At a robot arm's shoulder, a toothed pulley must stand still while the link turns round it. Design the hollow post that holds it. Heights are from the pulley's seat, up positive.

- Above: a 1.5 mm belt disc, then the pulley's 8 mm web, both centred on a 20 mm bore. The pulley must not slip round.
- From -20 to -13: a 20 x 32 x 7 bearing in the turning link.
- Over the bearing, up to -9: that link's floor, with a 28.5 mm hole. Its M4 screw heads, on a 46 mm circle, stand up to -7.4 and are driven from above with the post in place.
- From -81 to -32: a reducer's turning bore, 21 mm.
- From -124 to -104: a split clamp with a hexagon socket, 17 across flats.

The belt puts 22 N·m on the pulley, and pulls sideways with some 430 N at +15. A cable with a 9 mm plug and a 4 mm tube pass through the middle, in a lining 0.5 mm thick. For service the post must draw out upward, through bearing and reducer. 200 a year.

Everything below the bearing must pass its 20 mm bore, while the lines want a wide hole. That leaves a thin tube, so I choose stainless 303, turned and drilled through at 13 mm. With the lining in, 12 mm remain for the 9 mm plug.

The shaft is 19.8 mm, 0.6 clear of the reducer all round. It grows to 20 only at the bearing, under a 23.5 mm shoulder. The foot is turned to 18.8 and milled to a hexagon of 17, so it too draws up through the bearing.

The hexagon is weakest in torsion. Counting only a 17 mm round tube, 22 N·m gives 22,000 x 8.5 / 5,400 = 35 MPa.

On top, a 37 mm flange, 6 thick, carries disc and pulley, centred by a spigot. Six M4 threads clamp them, and two 4 mm dowels take the torque without slip. The side pull bends the bearing seat with 430 x 31.5 = 13.5 N·m, about 21 MPa.

The model, in build123d:

```python
"""Shoulder post."""

import math
from types import SimpleNamespace as Sizes
from build123d import *

PILOT_PLAY = 0.04  # off the spigot's diameter
PIN_GRIP = 0.02
EDGE = 0.5  # usual chamfer and lead-in
REACH_GEAR = Sizes(od=95, flange=8, pcd=84, m=3, body=74, depth=25.5, face=19, low=31.5, bore=21, shaft=26, out=62, out_pcd=46, out_n=8, end=34, end_pcd=27.5)
HTD5 = Sizes(pitch=5, land=0.57, back=1.1, groove=3, tip=0.55)
RIM_T = 1.5
BELT_PLAY = 2
WEB = 8  # thickness of the still pulley's web
SEAT_Z = 579
BRIDGE_Z = 525
POST_CLAMP = Sizes(x=(-24, 26), y=(-25, 17), h=20, slit=4.2, bolt=(-17, 8), screws=[(20, 11), (20, -19), (-4, -19)], dowels=[(20, -4), (-17, -19)])
LINK_1 = Sizes(length=180, r0=64, r1=64, z=612, h=63, floor=8, lid=108, pocket=92, under=80, inset=9, screws=(24, 97), collar=121, ledge=48, way=46)
WIDE_IDLER = Sizes(bearing=(15, 32, 9), shoulder=19, foot=24, m=6)
BELT_1 = Sizes(z=32, form=HTD5, width=25, teeth=(64, 32), roller=WIDE_IDLER, idler=(66, 37.6), rings=3, pad=0, screw=45, stock=610)  # bears 450 N; carries 200 N at 3.2 m/s2, and 432 N at the drive's 22 N m
DRIVEN_PCD = 37
STEM = Sizes(d=19.8, bore=13, end=18.8, flats=17, flange=37, flange_t=6, pcd=29, dish=64)
HUB_SPIGOT = 4
SMALL_BEARING = (20, 32, 7)
DOWN = (Align.CENTER, Align.CENTER, Align.MAX)
WAYS = {"+X": (1, 0, 0), "-X": (-1, 0, 0), "+Y": (0, 1, 0), "-Y": (0, -1, 0), "+Z": (0, 0, 1), "-Z": (0, 0, -1)}


def ring(pcd, count, start=0, x=0, y=0):
    turns = [math.radians(start + 360 * k / count) for k in range(count)]
    return [(x + pcd / 2 * math.cos(t), y + pcd / 2 * math.sin(t)) for t in turns]


def on(face, level, points, z0=0):
    """Places on a face, their z pointing out of it. Points hold the other two coordinates; z0 is the height of the piece's origin."""
    spots = [{"X": (level, a, b - z0), "Y": (a, level, b - z0), "Z": (a, b, level - z0)}[face[1]] for a, b in points]
    return [Location(Plane(p, x_dir=(0, 1, 0) if face[1] == "X" else (1, 0, 0), z_dir=WAYS[face])) for p in spots]


def drilled(spots, d, depth):
    with Locations(*spots):
        Cylinder(d / 2, depth, align=DOWN, mode=Mode.SUBTRACT)


def pinned(pcd):
    """Eight places on a circle: six for screws, two for dowels."""
    return [p for k, p in enumerate(ring(pcd, 8)) if k % 4], ring(pcd, 2)


def contour(profile):
    """The corners (radius, z) of a turned profile, given as (diameter, z) or (diameter, z, chamfer)."""
    corners, points = [Vector(p[0] / 2, p[1]) for p in profile], []
    for k, (p, corner) in enumerate(zip(profile, corners)):
        sides = (corners[k - 1], corners[(k + 1) % len(corners)])
        points += [corner + (s - corner).normalized() * p[2] for s in sides] if len(p) > 2 else [corner]
    return [(p.X, p.Y) for p in points]


def turned(profile):
    """The half section of a turned piece about z."""
    return Face(Wire.make_polygon([(r, 0, z) for r, z in contour(profile)]))


def face_w(belt):
    return belt.width + BELT_PLAY


HUB_Z = SEAT_Z + REACH_GEAR.face
STEM_Z = LINK_1.z + BELT_1.z - face_w(BELT_1) / 2 - RIM_T  # top of the shoulder post's flange
POST_CLAMP_Z = BRIDGE_Z - POST_CLAMP.h
(DRIVEN_SCREWS, DRIVEN_DOWELS), (STEM_SCREWS, STEM_DOWELS) = pinned(DRIVEN_PCD), pinned(STEM.pcd)
HUB_H = LINK_1.z - HUB_Z
HUB_SEAT = HUB_H + HUB_SPIGOT - SMALL_BEARING[2]
STEM_FOOT, STEM_SEAT, STEM_HEX, STEM_TOP = POST_CLAMP_Z - STEM_Z, HUB_Z + HUB_SEAT - STEM_Z, POST_CLAMP.h + 1, RIM_T + WEB
SHOULDER_POST = [(STEM.bore, STEM_FOOT, EDGE), (STEM.end, STEM_FOOT, EDGE), (STEM.end, STEM_FOOT + STEM_HEX), (STEM.d, STEM_FOOT + STEM_HEX), (STEM.d, STEM_SEAT - 2), (SMALL_BEARING[0], STEM_SEAT - 1),
                 (SMALL_BEARING[0], STEM_SEAT + SMALL_BEARING[2]), (SMALL_BEARING[0] + 3.5, STEM_SEAT + SMALL_BEARING[2]), (SMALL_BEARING[0] + 3.5, -STEM.flange_t), (STEM.flange, -STEM.flange_t, 0.3),
                 (STEM.flange, 0, 0.3), (SMALL_BEARING[0] - PILOT_PLAY, 0), (SMALL_BEARING[0] - PILOT_PLAY, STEM_TOP, EDGE), (STEM.bore, STEM_TOP, EDGE)]

with BuildPart() as tube:
    revolve(turned(SHOULDER_POST), Axis.Z)
    with BuildSketch(Plane.XY.offset(STEM_FOOT)):
        Circle(STEM.d)
        RegularPolygon(STEM.flats / 2, 6, major_radius=False, mode=Mode.SUBTRACT)
    extrude(amount=STEM_HEX, mode=Mode.SUBTRACT)
    drilled(on("+Z", 0, STEM_SCREWS), 4, STEM.flange_t)
    drilled(on("+Z", 0, STEM_DOWELS), 4 - PIN_GRIP, STEM.flange_t)

result = tube.part
```
